A free-standing machine rests on four levelling feet, one near each end of two floor rails. The rails are mild-steel box tube, 80 mm wide and 40 high with 3 mm walls, part of a welded and painted frame, and may be drilled as needed. This part gives each foot its thread. The foot has an M12 x 50 stud pointing up, whose thread starts 28 mm above the floor; the rail's underside is at 45 mm, and a 6 mm lock nut goes between. One corner may briefly carry the whole 100 kg, about 1 kN. Eight are needed a year.

A 3 mm wall holds fewer than two turns of M12, so the thread needs a body of its own. I turn a round boss from S235, which welds to the rail without trouble, and tap it right through.

It passes through both walls, so that a sideways knock on the foot is held at two places 40 mm apart instead of bending one wall. At 46 mm long it stands 3 mm proud above and below, which leaves a corner for a weld all round on each side.

The outside is 24 mm. That leaves 6 mm of steel round the thread. With the lock nut against the boss, 36 mm of the stud is engaged. Both ends of the bore have a 0.5 mm chamfer to start the stud.

CAD program (FreeCAD, mm):

```python
"""Foot boss. z runs up from the rail's underside, which is 45 mm above the floor."""

import FreeCAD as App
import Part
from FreeCAD import Vector

LEAD_IN = 0.5
RAIL_H = 40
BOSS_D = 24
BOSS_PROUD = 3
FOOT_M = 12

base = Vector(0, 0, -BOSS_PROUD)
height = RAIL_H + 2 * BOSS_PROUD

boss = Part.makeCylinder(BOSS_D / 2, height, base)
boss = boss.cut(Part.makeCylinder(FOOT_M / 2, height, base))
boss = boss.makeChamfer(LEAD_IN, [e for e in boss.Edges if isinstance(e.Curve, Part.Circle)])

result = boss
Part.show(result)
```
